We need the removable back of a robot housing; repairers take it off to reach the battery. 5,000 a year. Joint face z = 0, seam y = 0, this half toward +y.

- Connector flange: radius 34.2, z 10.2 to 12.2, on a 32.7 body. Keyway in its edge: 3 wide at x = −4.5, floor at y = 32.9. Mating blades, 7.2 wide, 9.8 high, pass the lower edge beside both axes.
- Board: z 20 to 21.6, radius 37.3, cut straight at y = 35.3, notched at x = ±18.3.
- Micro-B socket: x = 7, z = 22.9, mouth at y = 36; plug grips are 10.6 × 8.5.
- Switch lever: x = −7, z = 23.8, tip at y = 39.3, 2 mm travel; guard it from knocks.
- Padded battery: 34 wide, z 37.2 to 55.3, to y = 28.1.
- Motor: face y = 16, M2 screws at x = ±13.5, z = 72.5, 26 N each. Two plugs, 19 wide together, at z = 78.5.
- Front half: screw bosses at x = ±29, z = 44, starting at y = −11.7.

Stay below z = 82.5.

Repair sets the fastening: two 2.9 mm shell screws and two M2 motor screws, all driven from behind, free this half.

The shell screws sit in 6 mm wells that reach 10 mm past the seam. From there a 9.5 mm screw passes a 1.7 mm floor and enters the front boss by 7.8 mm. Its point takes about 2.3 mm of that, so about 5.5 mm of full thread bites.

It is an ABS injection moulding, 2.2 mm thick, drawn straight along y. A 1.3 mm tongue on the seam lines it up with the front.

The ports lie in a sunk panel at y = 37, 29 × 10 mm, wide enough for a plug's grip next to the switch. The skin there is more than 40 mm out, so the lever's tip stays about 1 mm or more below it.

A notch in the neck, 22 mm wide and 7 mm deep, closes over the motor's plugs and lets their wires out. Slotted fins hold board and battery, and a groove with crush ribs grips the connector.

CAD program (CadQuery, mm):

```python
"""Lower back shell."""

import math
import cadquery as cq

LOWER_AXIS = 95  # joint face to the motor's axis
WALL = 2.2
RIB = 1.3
DRAFT = 1
RIB_DRAFT = 0.6
LEAD_IN = 0.4
SKIN = 2
BLADE_W = 7.2
BLADE_TAPER = 6  # degrees, on the blade's back and outer end
BLADE_PLAY = 0.15  # each side
SLOT_H = 10.2
BACK_Z = SLOT_H + SKIN
PLATE_R = 32.5
FLANGE_R = 34.2
KEY_X, KEY_W, KEY_R = 4.5, 3, 32.9  # keyways in the flange
RETAINER_T = 1.8
SEAT_Z = BACK_Z + RETAINER_T
PILOT_D, BOSS_D, SCREW_HOLE_D, RECESS_D = 2.3, 6, 3.2, 6
LOWER_ROWS = ((0, 35, 35, 24.7, 24.7), (7.5, 36.3, 36.3, 25.7, 25.7), (15, 38.4, 38.4, 27.1, 27.1), (22.5, 41, 41, 29, 29),
              (30, 42.8, 42.8, 30.3, 30.3), (37.5, 42.8, 42.9, 30.3, 30.7), (45, 41, 41.4, 29.4, 30.7), (52.5, 37, 38, 27.6, 29.8),
              (60, 31.8, 33.6, 25, 28), (67.5, 25.8, 28.6, 22, 25.6), (75, 20.4, 24.1, 19.2, 23.1), (82, 19.1, 22.2, 18.3, 22))
SEAM_LAP, SEAM_PLAY = 1.3, 0.2  # the stepped lip
SEAM_DRAFT = 1.6  # the neck's flat sides leave the seam with draft
LEDGE_START, GROOVE_PLAY = 10, 0.3  # the connector's groove begins this far from the seam
CRUSH_X, CRUSH_D, CRUSH = (10, 22), 0.9, 0.1  # ribs in that groove, which the closing halves crush on the flange
LOWER_SCREW = (29, 44, 28.5)  # x and height of the shell screws; how far in front of the seam their pilot holes end, in the front half
WELL_SEAT, WELL_WALL = 10, 1.7  # the screw wells reach past the seam
PLUG_NOTCH = (22, 7)  # in the neck, over the servo's sockets
FAR = 50  # a reach beyond every shell wall
BOARD_Z = 20
BOARD_T = 1.6
BOARD_TOP = BOARD_Z + BOARD_T
FIN_X = 18.3
FIN_KEY_Y = 29
FIN_GRIP = 3.5
BOARD_SLOT_PLAY = 0.3
SLIDE_AT, SLIDE_H, SLIDE_TRAVEL = (-7, 33), 2.2, 2
USB_AT, USB_W, USB_H = (7, 32.6), 7.5, 2.5  # USB Micro-B receptacle
PANEL_Y, PANEL_T, PANEL_SIZE = 37, 1.5, (29, 10)  # the sunk port panel takes a Micro-B plug's 10.6 x 8.5 grip
PANEL_Z = BOARD_TOP + USB_H / 2
BATTERY_SIZE, BATTERY_Z = (34, 52, 15.5), 38.5
PAD_SIZE = (30, 48, 2)
PAD_SQUEEZE = 0.65
END_PAD_SIZE, END_PAD_SQUEEZE = (30, 13, 3), 0.9
CRADLE_X, CRADLE_GRIP, SIDE_GRIP = (4, 12), 8.5, 12  # the ribs at each end; how far they and the flat side walls reach along the pack
SERVO_HALF = 16
SERVO_COVER_Y = 19
SERVO_COVER_W = 19.6
SERVO_HOLE_X, SERVO_HOLE_Z = 13.5, (-6.5, -14.5, -22.5, -30.5)
SERVO_SCREW_Z, SERVO_SCREW_Y, SERVO_BOSS_D = SERVO_HOLE_Z[2], 23, 6.6
M2_HOLE_D, M2_HEAD_ROOM = 2.3, 4.3
ACROSS = cq.Plane((0, 0, 0), (-1, 0, 0), (0, 1, 0))  # looks along a half shell's pull; its y is the height
FACE_END = cq.Plane((0, 0, 0.05), (1, 0, 0), (0, -math.sin(math.radians(RIB_DRAFT)), 1))  # a half shell's rim, drafted toward its crown


def slope(degrees):
    return math.tan(math.radians(degrees))


def beyond(plane, offset=0):
    """All the room on the far side of a plane."""
    return cq.Workplane(plane).workplane(offset=offset).rect(4 * FAR, 4 * FAR).extrude(4 * FAR)


def post(d, root, tip, draft=RIB_DRAFT):
    """A drafted round post on z, d across at its tip."""
    return turned((0, root), (d / 2 + abs(tip - root) * slope(draft), root), (d / 2, tip), (0, tip))


def turned(*profile):
    """A body of revolution about z from (radius, z) points."""
    return cq.Workplane("XZ").polyline(profile).close().revolve(360, (0, 0, 0), (0, 1, 0))


def bore(d, floor, mouth, draft=RIB_DRAFT):
    """A round hole on z, d across at half its depth, with a lead-in at its mouth."""
    lead = math.copysign(LEAD_IN, mouth - floor)
    lean = (abs(mouth - floor) - LEAD_IN) / 2 * slope(draft)
    return turned((0, floor), (d / 2 - lean, floor), (d / 2 + lean, mouth - lead), (d / 2 + lean + 2 * LEAD_IN, mouth + lead), (0, mouth + lead))


def bow(start, end, lean):
    """The poles of a round arc that leaves its chord by lean (radians), as a cubic."""
    dx, dy = ((v - u) / (3 * math.cos(lean / 2) ** 2) for u, v in zip(start, end))
    c, s = math.cos(lean), math.sin(lean)
    return [start, (start[0] + dx * c + dy * s, start[1] + dy * c - dx * s), (end[0] - dx * c + dy * s, end[1] - dy * c - dx * s), end]


def inset_rows(rows, inset):
    """The rows of a surface that lies inset under the skin, and runs a little past both open ends."""
    moved = []
    for k, (z, a, b, x, y) in enumerate(rows):
        below, above = rows[max(k - 1, 0)], rows[min(k + 1, len(rows) - 1)]
        da, db, dx, dy = ((v - u) / (above[0] - below[0]) for u, v in zip(below[1:], above[1:]))
        side, crown = 2 * math.atan2(a - x, y), 2 * math.atan2(b - y, x)
        in_x = math.hypot(1, dx * math.cos(side) + dy * math.sin(side)) / (math.cos(side) + math.sin(side))
        in_y = math.hypot(1, dy * math.cos(crown) + dx * math.sin(crown)) / (math.cos(crown) + math.sin(crown))
        past = 0.2 * abs(inset) * ((k == len(rows) - 1) - (k == 0))
        moved.append((z + past, a - inset * math.hypot(1, da), b - inset * math.hypot(1, db), x - inset * in_x, y - inset * in_y))
    return moved


def bulb(rows, inset=0.0):
    """Half a bulb, round at the face and square at the neck. It reaches past the seam, for the lip."""
    lap = SEAM_LAP + 0.2 + 0.2 * abs(inset)
    sections = []
    for z, a, b, x, y in inset_rows(rows, inset):
        side = math.atan2(a - x, y + lap)
        side -= max(0, math.radians(SEAM_DRAFT) - side / 8)
        section = (
            cq.Workplane("XY", origin=(0, 0, z))
            .bezier(bow((a, -lap), (x, y), side))
            .bezier(bow((x, y), (-x, y), 2 * math.atan2(b - y, x)))
            .bezier(bow((-x, y), (-a, -lap), side))
            .close()
        )
        sections.append(section.val())
    return cq.Workplane(obj=cq.Solid.makeLoft(sections))


def along_pull(shape, *places):
    """Copies of a shape drawn on z, laid along a half shell's pull at (x, height)."""
    laid = shape.val().moved(ACROSS.location)
    return cq.Workplane(obj=cq.Compound.makeCompound([laid.translate(cq.Vector(x, 0, z)) for x, z in places]))


def pair(x, z):
    return (-x, z), (x, z)


def fins(x, *profile):
    """Two drafted ribs at +x and -x, from an outline of (y, height) points."""
    tip = min(y for y, _ in profile)
    root = RIB / 2 + (FAR - tip) * slope(RIB_DRAFT)
    slab = cq.Workplane("XY").polyline([(-RIB / 2, tip), (RIB / 2, tip), (root, FAR), (-root, FAR)]).close().extrude(2 * FAR)
    slabs = slab.translate((-x, 0, 0)).union(slab.translate((x, 0, 0)))
    return cq.Workplane("YZ", origin=(-FAR, 0, 0)).polyline(profile).close().extrude(2 * FAR).intersect(slabs)


def rounded_bar(x, z, width, height, radius, start, reach, taper=0):
    """A rectangle with round corners at (x, height), extruded along a half shell's pull."""
    outline = cq.Sketch().rect(width, height).vertices().fillet(radius)
    return cq.Workplane(cq.Plane((x, start, z), (-1, 0, 0), (0, 1, 0))).placeSketch(outline).extrude(reach, taper=taper)


def screw_well(grow=0.0, root=FAR):
    """The recess of a shell screw, drawn on z; grown, the tube round it."""
    return post(RECESS_D + 2 * grow, root, -WELL_SEAT - grow, DRAFT)


def rim_notch(turn):
    """Where a mating blade shows in a half shell's rim: at its crown (turn 0) or beside its seam (turn 90)."""
    foot = BLADE_W + 2 * BLADE_PLAY + slope(BLADE_TAPER)
    head = foot - (SLOT_H + 1) * slope(BLADE_TAPER)
    return (
        cq.Workplane("XZ", origin=(0, PLATE_R - 1, 0))
        .polyline([(0, -1), (foot, -1), (head, SLOT_H), (0, SLOT_H + head * slope(3) * (turn > 0))])
        .close()
        .extrude(-FAR)
        .rotate((0, 0, 0), (0, 0, 1), turn)
    )


def neck_end(rows):
    """The plane in which a half shell's neck ends."""
    top, _, crown, _, _ = rows[-1]
    return cq.Plane((0, crown, top - 0.05), (1, 0, 0), (0, -slope(RIB_DRAFT), 1))  # level but for its draft


def screw_holes(axis_z, screw, back):
    """Counterbores, wells and holes that are reached from outside a half shell."""
    servo_screws = pair(SERVO_HOLE_X, axis_z + SERVO_SCREW_Z)
    cuts = along_pull(post(M2_HEAD_ROOM, FAR, SERVO_SCREW_Y), *servo_screws)
    cuts = cuts.union(along_pull(post(M2_HOLE_D, SERVO_SCREW_Y, SERVO_HALF), *servo_screws))
    if back:
        cuts = cuts.union(along_pull(screw_well(), *pair(*screw[:2])))
        cuts = cuts.union(along_pull(post(SCREW_HOLE_D, -WELL_SEAT, -WELL_SEAT - WELL_WALL), *pair(*screw[:2])))
    return cuts


def crush_ribs():
    """Beads on the groove's lower ledge press the connector's flange against the upper one; two ribs across the groove centre it; a wedge keys it."""
    r, key_y = CRUSH_D / 2, KEY_R + 0.2
    ribs = fins(CRUSH_X[1], (SERVO_HALF, SLOT_H - 1), (FAR, SLOT_H - 1), (FAR, BACK_Z + 0.5), (SERVO_HALF, BACK_Z + 0.5))
    ribs = ribs.cut(cq.Workplane("XY").cylinder(FAR, FLANGE_R - CRUSH / 4))
    for x in CRUSH_X:
        tip = math.sqrt((PLATE_R + 0.6) ** 2 - x ** 2)
        bead = turned((0, tip), (0.2, tip), (r, tip + 0.5), (r + 0.06, tip + 6), (0, tip + 6))
        ribs = ribs.union(along_pull(bead, *pair(x, SLOT_H + CRUSH - r)))
    half = KEY_W / 2
    key = (
        cq.Workplane("XY", origin=(-KEY_X, key_y, SLOT_H - 1))
        .polyline([(0.2 - half, 0), (half - 0.2, 0), (half, 0.4), (half + 0.05, 5), (-half - 0.05, 5), (-half, 0.4)])
        .close()
        .extrude(SKIN + 2)
    )
    return ribs.union(key)


def half_shell(rows, axis_z, screw, back, inside=()):
    """A front or back half: wall, lip, connector groove, servo seats and screw fittings. The back half has the wells."""
    top, screws = rows[-1][0], pair(*screw[:2])
    boss_z, seat_z = axis_z + SERVO_SCREW_Z, axis_z + SERVO_HOLE_Z[3] - 1
    ledge_r, taper = PLATE_R + 0.4, (FAR - PLATE_R) * slope(2 * DRAFT)

    # the groove that traps the connector's flange
    lower, upper = (
        turned((ledge_r, near), (FAR, near - way * taper), (FAR, near + way * (RIB + taper)), (ledge_r, near + way * RIB))
        for near, way in ((SLOT_H - GROOVE_PLAY, -1), (BACK_Z + 0.05, 1))
    )
    fittings = lower.union(upper).intersect(beyond(ACROSS, LEDGE_START)).union(crush_ribs())

    # the deck that closes the neck round the servo
    deck = (
        cq.Workplane("YZ", origin=(-FAR, 0, 0))
        .polyline([(SERVO_HALF, top - 1.5), (FAR, top - 2.3), (FAR, top), (SERVO_HALF, top)])
        .close()
        .extrude(2 * FAR)
    )
    cover = cq.Workplane("XY", origin=(0, 0, top)).rect(SERVO_COVER_W + 0.6, 2 * SERVO_COVER_Y + 0.4).extrude(-3)
    fittings = fittings.union(deck.cut(cover))

    fittings = fittings.union(along_pull(post(SERVO_BOSS_D, FAR, SERVO_HALF), *pair(SERVO_HOLE_X, boss_z)))
    fittings = fittings.union(fins(SERVO_HOLE_X, (SERVO_HALF, seat_z), (FAR, seat_z - 1), (FAR, boss_z - 1), (SERVO_HALF, boss_z - 2)))
    fittings = fittings.union(along_pull(screw_well(WELL_WALL) if back else post(BOSS_D, FAR, WELL_SEAT + WELL_WALL), *screws))
    for shape in inside:
        fittings = fittings.union(shape)
    fittings = fittings.intersect(bulb(rows, WALL / 4)).intersect(beyond(ACROSS))

    # the back half's tongue, or the front half's rebate
    play = 0 if back else SEAM_PLAY
    lip = (
        cq.Workplane("XY", origin=(0, 0, SEAT_Z + 1 - play))
        .box(2 * FAR, 2 * (SEAM_LAP + play), top - SEAT_Z - 4 + 2 * play, centered=(True, True, False))
        .intersect(bulb(rows, WALL / 2 + SEAM_PLAY / 2 - play))
    )
    seam = cq.Workplane("XY", origin=(0, -2.5, 0)).box(2 * FAR, 5, 4 * FAR)
    seam = seam.cut(lip) if back else seam.union(lip)

    shell = bulb(rows).cut(bulb(rows, WALL)).union(fittings).cut(seam)
    if back:
        shell = shell.union(along_pull(screw_well(WELL_WALL, 3), *screws))
        shell = shell.cut(rounded_bar(0, top, PLUG_NOTCH[0], 2 * PLUG_NOTCH[1], 1, SERVO_HALF, FAR))
    else:
        shell = shell.cut(along_pull(bore(PILOT_D, screw[2], WELL_SEAT + WELL_WALL), *screws))
    shell = shell.cut(screw_holes(axis_z, screw, back)).cut(rim_notch(0)).cut(rim_notch(90))
    return shell.cut(beyond(neck_end(rows))).intersect(beyond(FACE_END))


def lower_fins():
    """Slotted fins that hold the board's edge and lie flat along the battery's sides, and the cradle for its padded ends."""
    tip, under, over = FIN_KEY_Y - FIN_GRIP, BOARD_Z, BOARD_TOP + BOARD_SLOT_PLAY
    shelf = BATTERY_Z - PAD_SIZE[2] + PAD_SQUEEZE
    roof = BATTERY_Z + BATTERY_SIZE[2] + PAD_SIZE[2] - PAD_SQUEEZE
    end = BATTERY_SIZE[1] / 2 + END_PAD_SIZE[2] - END_PAD_SQUEEZE
    mouth, reach = (BATTERY_SIZE[1] / 2 - grip for grip in (CRADLE_GRIP, SIDE_GRIP))
    side = fins(FIN_X, (FAR, under - 4), (tip, under - 2.4), (tip, under - 0.5), (tip + 0.7, under), (FIN_KEY_Y, under), (FIN_KEY_Y, over),
                (tip + 0.7, over), (tip, over + 0.5), (tip, shelf - 4), (reach, shelf + 2), (reach, roof - 3), (FAR, roof - 2))
    ends = [fins(x, (FAR, shelf - 2.7), (mouth, shelf - 2.2), (mouth, shelf - 0.9), (mouth + 2, shelf - 0.1), (end, shelf), (end, roof),
                 (mouth + 2, roof + 0.1), (mouth, roof + 0.9), (mouth, roof + 2.3), (FAR, roof + 4)) for x in CRADLE_X]
    return side, *ends


def port_panel(grow, floor):
    return rounded_bar(0, PANEL_Z, PANEL_SIZE[0] + 2 * grow, PANEL_SIZE[1] + 2 * grow, 2 + grow, floor, FAR - floor, taper=-DRAFT)


def port_openings():
    usb = rounded_bar(USB_AT[0], PANEL_Z, USB_W + 0.8, USB_H + 0.8, 0.6, PANEL_Y, -PANEL_T)
    slide = rounded_bar(SLIDE_AT[0], BOARD_TOP + SLIDE_H, 3 + SLIDE_TRAVEL, 2.5, 0.4, PANEL_Y, -PANEL_T)
    return port_panel(0, PANEL_Y).union(usb).union(slide)


shell = half_shell(LOWER_ROWS, LOWER_AXIS, LOWER_SCREW, True, (*lower_fins(), port_panel(PANEL_T, PANEL_Y - PANEL_T)))

result = shell.cut(port_openings())
```
